A spring pin locks the footrest of a garden lounger, and this is the piece that the user pulls. Heights are from the top face of the pin's body.

The pin's M5 stem sticks out 8.5 mm there. Below the face the body is a 17 mm round nose for 13 mm, then a hexagon 25.7 mm across its corners. At rest your part must sit on the top face, since that sets how deep the pin goes. It moves 8 mm outward, against a spring that reaches 28 N. A 25.4 mm tube stands parallel to the pin, 52 mm from its axis, and fingers must fit between.

Wet hands, sun and rain. 10,000 a year.

To give fingers enough to hold without standing far out, the knob is a cup that drops over the nose. It is 24 mm high, yet only 12 mm of that lies above the body's top face. Its rim stops 1 mm short of the hexagon.

At 38 mm across it leaves 20 mm to the neighbouring tube. Ten flats stop wet fingers from slipping round as it is screwed on, and a round band at the outer end overhangs them by about 1 mm, to pull against.

It is moulded in PA6 over a bought M5 insert, 9 mm long, because a thread in plastic would wear. The plastic boss round the insert, 10 mm across, sits on the body as the stop. The skirt, roof and central boss are 2 to 4 mm thick, so that they cool evenly, and 1° of draft frees it from the mould.

The model, in CadQuery:

```python
"""Knob. z = 0 is its rim, 12 mm below the top face of the pin's body, and +z points outward.

BODY_TOP and KNOB_Z are the heights of that face and of the rim above the sliding tube that carries the pin.
"""

import math

import cadquery as cq

DRAFT = 1
BODY_TOP = 33
KNOB_D, KNOB_H, KNOB_Z, KNOB_BAND, KNOB_BORE, KNOB_WALL, KNOB_FLATS = 38, 24, 21, 4, 31, 2.5, 10
INSERT_D, INSERT_L = 6, 9


def drafted(radius, z, height, draft):
    """A round boss from that height up, narrowing by the draft angle."""
    top = radius - height * math.tan(math.radians(draft))
    return cq.Workplane(obj=cq.Solid.makeCone(radius, top, height, cq.Vector(0, 0, z)))


def rims(z):
    """The round edges at that height."""
    return cq.selectors.BoxSelector((-1, -1, z - 0.01), (1, 1, z + 0.01))


seat, roof, band_z = BODY_TOP - KNOB_Z, KNOB_H - KNOB_WALL, KNOB_H - KNOB_BAND

band = drafted(KNOB_D / 2, band_z, KNOB_BAND, DRAFT).edges(rims(KNOB_H)).fillet(1.5)

grip_r = KNOB_D / 2 - 0.2
grip_foot_r = grip_r - band_z * math.tan(math.radians(DRAFT)) / math.cos(math.pi / KNOB_FLATS)
grip = (
    cq.Workplane("XY")
    .polygon(KNOB_FLATS, 2 * grip_foot_r)
    .workplane(offset=band_z)
    .polygon(KNOB_FLATS, 2 * grip_r)
    .loft(ruled=True)
)

insert = cq.Workplane("XY", origin=(0, 0, seat)).circle(INSERT_D / 2).extrude(INSERT_L)

result = (
    band.union(grip)
    .cut(drafted(KNOB_BORE / 2, 0, roof, DRAFT))
    .union(drafted(INSERT_D / 2 + KNOB_WALL - 0.5, seat, roof - seat, -DRAFT))
    .edges(rims(roof))
    .fillet(0.8)
    .cut(insert)
)
```
